Each finger of a prosthetic hand has a flat train of four gears let into its knuckle bar, and this part is the roof and side wall of their greased case; 120 a year. From the bar's top front edge at mid-width, the gear axes lie at y 5.5, 14.4, 24.9 and 34.65, with tip radii of 4.15, 5.75, 5.75 and 5.0 mm in a room 4 mm high; a 4 mm rod passes the first axis, 4 mm sleeves the next two, and on the last stands a gearmotor with a 4 mm boss and two M1.6 holes 9 mm apart along y. A 1 mm cover closes the case in a pocket 6.5 mm deep, from y 1.15 to 42.25, 14.1 mm wide at most and 10.3 at the front, and hollowed below the roof to a radius of 4.6 mm round the first axis; the first gear pushes up against this part with 160 N.

Gear centres have to hold to a few hundredths, and a small motor must be screwed to a thin roof. I mill the part from aluminium 6061, with outline, gear room and all holes in one set-up, so the axes come from one clamping.

- The roof is 1.5 mm and the walls are 4 mm deep: 5.5 mm, which leaves the pocket's last millimetre for the cover.
- At 13.6 mm wide with 0.8 mm walls, the idlers' teeth clear the wall by 0.25 mm.
- The first gear's teeth reach y 1.35, in front of the plate's own edge at y 1.4. No wall fits there, so the walls begin at y 3.8 and the pocket closes the nose.
- The rod's hole is 4.3 mm, so the rod never rubs. The sleeves' holes are 4.0 mm and the boss's 4.1 mm.
- Motor screws are countersunk from below, out of the gears' way. Anodising, with the seats masked, protects against sweat.

CAD program (build123d, mm):

```python
"""Gear plate. Roof and walls of the gear case; carries the motor and the finger's base, and its top is level with the top of the knuckle bar."""

from build123d import *

ROD_Y = 5.5
ROD_D = 4
BOSS_D = 4
MOTOR_HOLES = 9
MOTOR_PLAY = 0.1
MOTOR_SCREW_HOLE = 1.8
MOTOR_SCREW_SINK = 3.6
MODULE = 0.5
NUT_TEETH, NUT_SHIFT, IDLER_TEETH, MOTOR_TEETH = 14, 0.3, 21, 18
FRONT_IDLER_Y = ROD_Y + MODULE * ((NUT_TEETH + IDLER_TEETH) / 2 + NUT_SHIFT)
REAR_IDLER_Y = FRONT_IDLER_Y + MODULE * IDLER_TEETH
MOTOR_Y = REAR_IDLER_Y + MODULE * (IDLER_TEETH + MOTOR_TEETH) / 2
IDLERS_Y = (FRONT_IDLER_Y, REAR_IDLER_Y)
GEAR_PLATE_T = 1.5
GEAR_ROOM = 4
GEAR_GAP = 0.3
GEAR_FLOOR = GEAR_PLATE_T + GEAR_ROOM
CASE_SIDE = [(4.9, 1.4, 2.5), (6.8, 13, 10), (6.8, 26, 10), (6, 42, 2.9)]
CASE_WALL = 0.8
CASE_NOSE = 3.8
SLEEVE_D = 4


def outline(corners):
    """A closed outline through its corners, each rounded by its own radius."""
    with BuildSketch() as sketch:
        with BuildLine():
            if any(len(c) > 2 for c in corners):
                FilletPolyline([c[:2] for c in corners], radius=[c[2] if len(c) > 2 else 0 for c in corners], close=True)
            else:
                Polyline(corners, close=True)
        make_face()
    face = sketch.sketch.face()
    return face if face.normal_at().Z > 0 else -face


def between(xs, ys, radius=0):
    """A rectangle between two limits each way."""
    return outline([(x, y, radius) if radius else (x, y) for x, y in ((xs[0], ys[0]), (xs[1], ys[0]), (xs[1], ys[1]), (xs[0], ys[1]))])


def case_outline(more=0):
    """A finger's gear case seen from above, grown or shrunk all round."""
    face = outline([*CASE_SIDE, *((-x, y, radius) for x, y, radius in reversed(CASE_SIDE))])
    return Face(face.outer_wire().offset_2d(more)) if more else face


MOTOR_SCREWS = [(0, MOTOR_Y + side * MOTOR_HOLES / 2) for side in (-1, 1)]
PLATE_HOLES = [(ROD_Y, ROD_D + GEAR_GAP), *((y, SLEEVE_D) for y in IDLERS_Y), (MOTOR_Y, BOSS_D + MOTOR_PLAY)]

with BuildPart() as plate:
    extrude(case_outline(), GEAR_FLOOR, dir=(0, 0, -1))
    with BuildSketch(Plane.XY.offset(-GEAR_PLATE_T)):
        add(case_outline(-CASE_WALL))
        add(between((-10, 10), (0, CASE_NOSE)))
    extrude(amount=-GEAR_ROOM, mode=Mode.SUBTRACT)
    for y, diameter in PLATE_HOLES:
        with Locations((0, y)):
            Hole(diameter / 2)
    with Locations(*(Pos(x, y, -GEAR_PLATE_T) * Rot(180, 0, 0) for x, y in MOTOR_SCREWS)):
        CounterSinkHole(MOTOR_SCREW_HOLE / 2, MOTOR_SCREW_SINK / 2, GEAR_PLATE_T, 90)

result = plate.part
```
